Carry a robot arm's control electronics on a tracked machine's deck. Ten a year; dry weather, vibration.

Datum: centre of the underside; x across, y rearward, z up, mm.
- Deck: M5 threads at (±130, ±138), under 8 mm feet.
- A cover closes top and both sides: 284 x 346 x 199 outside, 1.5 thick, screw holes at y ±163, z 22 and 177.
- Units, with M4 threads beneath: supply, (62, 40), pattern 75 x 175; computer, (-62, 110), 70 x 60; resistor, (72, -138), 40 x 16.
- Circuit board, M3 posts: (-72, -55), 111 x 101.
- M16 cable glands (x, z), front: (-110, 20), (-80, 20), (-52, 20), (-115, 70), (-115, 110); rear: (-115, 75).
- Rear: 16 mm stop button (85, 135); radio (-25, 125), 10 mm aerial, M4 on 60 x 40.
- Earth studs M4: (10, -120), (60, 160).
- Wiring must be reachable from the sides.

The cover brings the top and both sides, so this part needs only a floor and two end walls. They are one piece of 1.5 mm steel, laser cut with all its holes and folded. With the cover off, both sides are open for wiring.

The end walls are 197.5 mm high and so fit under the cover's roof. Each has a 16 mm tab folded in along both upright edges. The tabs stiffen the walls against vibration and the pull of cables, and take the cover's screws in 2.7 mm pilot holes, so no nuts are needed. Their outer faces are 281 mm apart, the cover's inside width. Floor and walls are narrower, 272 mm, which leaves room for the bends at the corners.

The units are screwed on from below through 4.5 mm holes. Board posts and earth studs are pressed into the sheet. Steel lets the case carry the earth connection, and powder coating protects it. The coating insulates, so the earth studs are pressed into the bare sheet and masked before it is coated. The cover is earthed by a strap from the stud at (60, 160), not through its screws.

The part in FreeCAD (millimetres):

```python
"""Controller base."""

import FreeCAD as App
import Part
from FreeCAD import Vector
import math

SHEET = 1.52
CLEAR = {2: 2.4, 2.5: 2.9, 3: 3.4, 4: 4.5, 5: 5.5, 6: 6.6, 8: 9}
GLAND_HOLE = 16.3
CASE_H = 199
CASE_TAB = 16
CASE_SCREW_Z = 22
CONTROLLER = (284, 346)
CONTROLLER_GLANDS = {"arm": (-110, -1, 20), "pendant": (-115, 1, 75), "carrier": (-80, -1, 20), "cutter": (-52, -1, 20), "network": (-115, -1, 70), "mains": (-115, -1, 110)}  # (x, end, z)
EARTH_STUD_AT = (10, -120)
COVER_BONDS = {"Controller cover": ((60, 160), 1, 130), "Supply cover": ((-45, -150), -1, -125), "Supply side": ((32, -150), 1, -125)}  # its strap's stud in the base (x, y); side and y of its own
REAR_STOP_AT, RADIO_AT, RADIO, AERIAL_D = (85, 135), (-25, 125), (100, 80, 32), 10  # (x, z) on the controller's rear wall
RESISTOR_AT, RESISTOR = (72, -138), (80, 56, 22)
RECTIFIER_AT, RECTIFIER = (62, 40), (115, 215, 50)
CONTROL_UNIT_AT, CONTROL_UNIT = (-62, 110), (110, 100, 40)
CONTROLLER_UNITS = [("Rectifier", RECTIFIER_AT, RECTIFIER), ("Control computer", CONTROL_UNIT_AT, CONTROL_UNIT), ("Brake resistor", RESISTOR_AT, RESISTOR)]
SAFETY_BOARD_AT, SAFETY_BOARD = (-72, -55), (120, 110)
X, Y, Z = Vector(1, 0, 0), Vector(0, 1, 0), Vector(0, 0, 1)


def corners(w, h):
    return [(i * w / 2, j * h / 2) for i in (-1, 1) for j in (-1, 1)]


def drill(shape, holes):
    """Cuts the holes, each given as (at, along, d, depth)."""
    return shape.cut([Part.makeCylinder(d / 2, depth, at, along) for at, along, d, depth in holes])


def pierce(shape, d, spots, top, depth):
    return drill(shape, [(Vector(x, y, top), -Z, d, depth) for x, y in spots])


def flange(corner, out, up, length, height, t):
    """A square bend and its leg; corner is the middle of the outside edge."""
    along = out.cross(up)
    start = corner - along * (length / 2)

    def point(u, v):
        return start + out * u + up * v

    # the inside radius is one thickness
    k = math.sqrt(0.5) * t
    section = Part.Wire([
        Part.makeLine(point(-3 * t, 0), point(-2 * t, 0)),
        Part.Arc(point(-2 * t, 0), point(-2 * t + 2 * k, 2 * t - 2 * k), point(0, 2 * t)).toShape(),
        Part.makeLine(point(0, 2 * t), point(0, height)),
        Part.makeLine(point(0, height), point(-t, height)),
        Part.makeLine(point(-t, height), point(-t, 2 * t)),
        Part.Arc(point(-t, 2 * t), point(-2 * t + k, 2 * t - k), point(-2 * t, t)).toShape(),
        Part.makeLine(point(-2 * t, t), point(-3 * t, t)),
        Part.makeLine(point(-3 * t, t), point(-3 * t, 0)),
    ])
    return Part.Face(section).extrude(along * length)


def case_feet(size):
    return corners(size[0] - 24, size[1] - 70)


def board_holes(size):
    return corners(size[0] - 9, size[1] - 9)


def case_screws(size):
    """(y, z) of the screws in each side of a case."""
    return [(y, CASE_H / 2 + z) for y, z in corners(size[1] - 20, CASE_H - 2 * CASE_SCREW_Z)]


def unit_screws(size):
    return corners(size[0] - 40, size[1] - 40)


def cover_bonds(case):
    return {cover: bond for cover, bond in COVER_BONDS.items() if cover.startswith(case)}


name = "Controller"
size = CONTROLLER
glands = CONTROLLER_GLANDS
units = [unit[1:] for unit in CONTROLLER_UNITS]
board = (SAFETY_BOARD_AT, SAFETY_BOARD)

half, wall = size[0] / 2 - SHEET, size[0] - 8 * SHEET
depth = size[1] - 6 * SHEET
base = Part.makeBox(wall, depth, SHEET, Vector(-wall / 2, -depth / 2, 0))
flanges = []
for end in (-1, 1):
    flanges.append(flange(Vector(0, end * size[1] / 2, 0), Y * end, Z, wall, CASE_H - SHEET, SHEET))
    for side in (-1, 1):
        flanges.append(flange(Vector(side * half, end * size[1] / 2, CASE_H / 2), X * side, Y * -end, CASE_H - 20, CASE_TAB, SHEET))
base = base.multiFuse(flanges).removeSplitter()

holes = [(REAR_STOP_AT, 16.3), (RADIO_AT, AERIAL_D + 1), *[((RADIO_AT[0] + x, RADIO_AT[1] + z), CLEAR[4]) for x, z in unit_screws(RADIO)]]
base = drill(base, [(Vector(x, size[1] / 2, z), -Y, d, SHEET) for (x, z), d in holes])
base = drill(base, [(Vector(-half, y, z), X, 2.7, 2 * half) for y, z in case_screws(size)])
base = drill(base, [(Vector(x, end * size[1] / 2, z), Y * -end, GLAND_HOLE, SHEET) for x, end, z in glands.values()])
base = pierce(base, CLEAR[5], case_feet(size), SHEET, SHEET)
base = pierce(base, 4, [EARTH_STUD_AT, *[bond[0] for bond in cover_bonds(name).values()]], SHEET, SHEET)
base = pierce(base, CLEAR[4], [(at[0] + x, at[1] + y) for at, unit in units for x, y in unit_screws(unit)], SHEET, SHEET)
base = pierce(base, 4.2, [(board[0][0] + x, board[0][1] + y) for x, y in board_holes(board[1])], SHEET, SHEET)

result = base.removeSplitter()
Part.show(result)
```
